This deck closes the top of a balancing robot's base and carries the body; a class must see the motors through it. From the middle of its underside (x across, y to the rear), two 6.35 mm upright plates at x = ±49.2 take 6-32 screws at y = −52, 0 and 52, and 3 mm dowels rise at (49.2, 20) and (−49.2, −20). On top stand 9.5 mm posts at (0, −85) and (±29.1, 79.9), screwed from below with 6-32, and a tilt sensor on M3 standoffs at (±41.5, ±25). Plugs of 7.4 × 4.8 mm pass near (18, 52) and (−18, −52), and of 12.4 × 4.8 near (35, 42) and (−35, −42). A 21 mm hose is tied along the rear, its axis at y = 96 and 6 below, by 3.6 mm ties at x = ±11. The tyres leave 134 mm of width. A landing presses 82 N down through the posts, indoors; one is needed a year.

The class must see through it, so it is milled from clear polycarbonate sheet, 6.35 mm thick. The outline is 108 mm wide over the plates and tapers to a nose and a tail that just reach round the posts.

The front post stands 33 mm beyond the nearest plate screws. With half the 82 N on it, the bending is 1.35 N m. Across the holes at y = −52 about 87 mm of width is left, which gives 2.3 MPa, so the thickness is ample.

Polycarbonate creeps under a tight screw. The nine frame holes are therefore 5.6 mm, to take a metal tube round each screw. The tilt sensor is light, and its M3 threads are cut straight into the sheet.

The lead holes are 10 and 14 mm, so that each plug passes whole. Two 5 mm holes near the rear edge pass the hose's ties.

The part in CadQuery (millimetres):

```python
"""Motor deck."""

import math
import cadquery as cq

DOWEL_SLIP = 3.3
PLATE_X = 46
PLATE_T = 6.35
DECK_SCREW_Y = (-52, 0, 52)
DECK_DOWEL_Y = 20
EDGE_X = PLATE_X + PLATE_T / 2
MOTOR_DECK_T, MOTOR_DECK_W, MOTOR_DECK_SIDE = 6.35, 108, 59
MOTOR_DECK_NOSE, MOTOR_DECK_TAIL = (14, -91), (38, 88)  # corners beside the posts
LIMITER_HOLE = 5.6
GEARHEAD_L = 24
CAN_L = 46
MOTOR_L = GEARHEAD_L + CAN_L
LEAD_BACK = MOTOR_L - 6  # where the leads leave the can
POST_R = 85
POST_ANGLES = (270, 70, 110)
POSTS = [(POST_R * math.cos(math.radians(a)), POST_R * math.sin(math.radians(a))) for a in POST_ANGLES]
MOTOR_WAY_D = 10
SENSOR_WAY_D = 14
MOTOR_WAY, ENCODER_WAY = (PLATE_X - LEAD_BACK, -52), (-35, -42)  # through the motor deck, front motor
TIE_X, TIE_IN, TIE_HOLE = 11, 8, 5
TILT_SCREWS = [(x, y) for x in (-41.5, 41.5) for y in (-25, 25)]


def both(x, y):
    """A point and its twin, half a turn about the upright axis."""
    return [(x, y), (-x, -y)]


DECK_SCREWS = [(s * EDGE_X, y) for s in (1, -1) for y in DECK_SCREW_Y]
DECK_DOWELS = both(EDGE_X, DECK_DOWEL_Y)


def tie_holes(edge):
    return [(x, edge - TIE_IN) for x in (-TIE_X, TIE_X)]


def motor_deck_outline():
    side = [MOTOR_DECK_NOSE, (MOTOR_DECK_W / 2, -MOTOR_DECK_SIDE), (MOTOR_DECK_W / 2, MOTOR_DECK_SIDE), MOTOR_DECK_TAIL]
    return side + [(-x, y) for x, y in reversed(side)]


deck = (
    cq.Workplane("XY")
    .polyline(motor_deck_outline())
    .close()
    .extrude(MOTOR_DECK_T)
    .edges("|Z")
    .fillet(6)
    .faces(">Z")
    .workplane(origin=(0, 0, 0))
    .pushPoints(both(*MOTOR_WAY))
    .hole(MOTOR_WAY_D)
    .pushPoints(both(*ENCODER_WAY))
    .hole(SENSOR_WAY_D)
    .pushPoints(DECK_SCREWS + POSTS)
    .hole(LIMITER_HOLE)
    .pushPoints(DECK_DOWELS)
    .hole(DOWEL_SLIP)
    .pushPoints(TILT_SCREWS)
    .hole(3)  # M3
    .pushPoints(tie_holes(MOTOR_DECK_TAIL[1]))
    .hole(TIE_HOLE)
)

result = deck
```
